A hand-wound jack sets the cutting height of a mulcher. Its upper end pushes up against this part, which stands out from the front wall of a steel box.

Measure from the wall's face, the jack's centre line and the jack clevis's seat.
- The clevis seats from below with two M8 bolts, 54 mm apart across the machine, 39 mm out from the wall.
- Upward load: 1.4 kN at rest, with jolts on top.
- Two upright side supports stand below it, 198 mm apart inside and 210 mm outside, and reach 74 mm out.
- Air holes in the wall start 11.5 mm above the seat, and air slots between the side supports end 9 mm below it. More air holes, from 48.5 mm below the seat to 6.5 mm above it, start 113.5 mm to the machine's right of the jack's centre line. All must stay open.
- Outdoors; 300 a year.

This is a flat shelf, 210 x 74 mm, laser cut from 6 mm S235. It covers both side supports to their outer faces, so it can be welded to them and to the wall.

The sum ignores the wall and treats the plate as a beam between the supports. Each bolt brings 0.7 kN, 72 mm from the nearer support, which makes 50 N m. At the bolt hole 65 mm of width is left: 65 x 6² / 6 = 390 mm3, so 129 MPa. That leaves 1.8 times to yield for jolts, and the weld along the wall adds to it. In 4 mm plate the same sum gives 291 MPa, which is past yield.

At 6 mm the plate still ends 5.5 mm below the air holes, and its underside is 9 mm above the slots. Its right end, 105 mm from the jack's centre line, stops 8.5 mm short of the air holes beside it. The two 9 mm holes are its only features.

The part in build123d (millimetres):

```python
"""Jack bracket. The jack's centre line is at x = 0, the wall's face at y = 246 and the clevis's seat at z = 0; y runs away from the wall, z up."""

from build123d import *

SIDES = (-1, 1)  # left, right
BOX_L = 246
JACK_Y = 285
BRACKET_W = 210
BRACKET_L = 74
BRACKET_T = 6
CLEVIS_BOLTS = 54
CLEAR = {3: 3.4, 4: 4.5, 5: 5.5, 6: 6.6, 8: 9, 10: 11, 12: 13}


def oblong(u0, u1, v0, v1):
    return [(u0, v0), (u1, v0), (u1, v1), (u0, v1)]


outline = oblong(-BRACKET_W / 2, BRACKET_W / 2, BOX_L, BOX_L + BRACKET_L)
thickness = BRACKET_T
holes = [((s * CLEVIS_BOLTS / 2, JACK_Y), CLEAR[8]) for s in SIDES]
corner = 0

with BuildPart() as part:
    with BuildSketch() as face:
        Polygon(*outline, align=None)
        if corner:
            fillet(face.vertices(), corner)
        for centre, d in holes:
            with Locations(centre):
                Circle(d / 2, mode=Mode.SUBTRACT)
    extrude(amount=thickness)

result = part.part
```
